- End flange of a sprayer fan's round intake. It stiffens the sheet drum and carries the wire guard that keeps hands out.
- Datum: the fan's axis.
- The drum is 576 mm inside and 580 mm outside, and ends square.
- The 566 mm impeller is fitted through this end.
- The guard has six eyes on a 602 mm circle, the first 15° from the horizontal, for M6 bolts. Their nuts, 10 mm across flats, sit behind the flange, beside the drum.
- A steel hoop will cover the outer edge, and runs forward past the nuts.
- Someone may lean on the guard with 500 N.
- Rain and spray mist.
- 300 needed a year.

The nuts set the width of this ring. They sit at a radius of 301 mm, and the drum's wall ends at 290. With the outer edge at 312 the hoop is as far away on the other side, so each nut's corners have about 5 mm of room both ways. The outside diameter is thus 624 mm.

The bore is 574 mm. It stands 1 mm inside the drum's wall all round, so the drum's end bears fully on the flange for welding, and the impeller still passes with 4 mm to spare each side.

I cut it by laser from 3 mm S235. Drum and hoop, both welded on, stiffen it like a channel, and leaning on the guard presses on it at six places. The 6.6 mm holes allow for scatter in the welded wire guard.

The model, in OpenSCAD:

```openscad
// Drum lip.

$fn = 360;

CLEAR_M6 = 6.6;  // clearance hole
DISC_T = 3;
DRUM_R = 288;
LIP_R = 312;
GUARD_PCD = 602;
eps = 0.01;

// Places children on a bolt circle.
module ring(d, count, first = 0) {
    for (k = [0 : count - 1])
        rotate([0, 0, first + 360 * k / count])
            translate([d / 2, 0, 0])
                children();
}

// Hole between two heights.
module hole(d, start, end) {
    translate([0, 0, start - eps])
        cylinder(d = d, h = end - start + 2 * eps);
}

module drum_lip() {
    difference() {
        cylinder(r = LIP_R, h = DISC_T);
        hole(2 * DRUM_R - 2, 0, DISC_T);
        ring(GUARD_PCD, 6, 15)
            hole(CLEAR_M6, 0, DISC_T, $fn = 96);
    }
}

drum_lip();
```
